The steering arm of a pallet wrapper has a 9.5 mm cheek on each side, and outside each cheek a thin cover of the same outline. Please design the edge that joins cover to cheek and closes the gap between them.

Measured from the kingpin's axis and the floor, the outline runs level from 45 mm behind the axis to 250 mm ahead of it, between heights of 40 and 130 mm. It ends in a half circle of 45 mm radius. Cheek and cover are 12.9 mm apart. On one side a screw head, 18 mm across, stands in the gap at 256 mm ahead and 112 mm up. Cheek and cover are mild steel. The edge carries no working load. Quantity: 600 a year, two per machine.

The edge follows a long U, so one strip can make it. I cut a 12.9 mm wide strip from 3 mm S235 and roll its middle to a half circle of 45 mm outside radius, with a 295 mm straight leg on each side. Its outer face is then flush with both plates, and the weld can be dressed to one smooth surface.

At the nose the screw head reaches 36 mm from the centre of the curve and the strip's inner face lies at 42 mm, so about 6 mm stays free. Using the same strip on both sides saves a second part. The tail end stays open. S235 rolls easily and welds to the mild steel cheek and cover.

The part in OpenSCAD (millimetres):

```openscad
// Arm rim, drawn on its side: x = 0 is the kingpin's axis and the nose points to -x, y is the height above the floor, z runs across the gap.

$fn = 192;

T3 = 3.04;
T10 = 9.53;

ARM_Z = [40, 130];
ARM_TAIL = 45;
ARM_IN = 34.5;
ARM_OUT = 60;
ARM_R = (ARM_Z[1] - ARM_Z[0]) / 2;
ARM_NOSE = [-250, ARM_Z[0] + ARM_R];

eps = 0.01;

// A round nose of radius r with straight sides that run back over the given length.
module arm(r, straight) {
    translate(ARM_NOSE) {
        circle(r);
        translate([0, -r]) square([straight, 2 * r]);
    }
}

straight = ARM_TAIL - ARM_NOSE[0];

linear_extrude(ARM_OUT - T3 - ARM_IN - T10)
    difference() {
        arm(ARM_R, straight);
        arm(ARM_R - T3, straight + eps);
    }
```
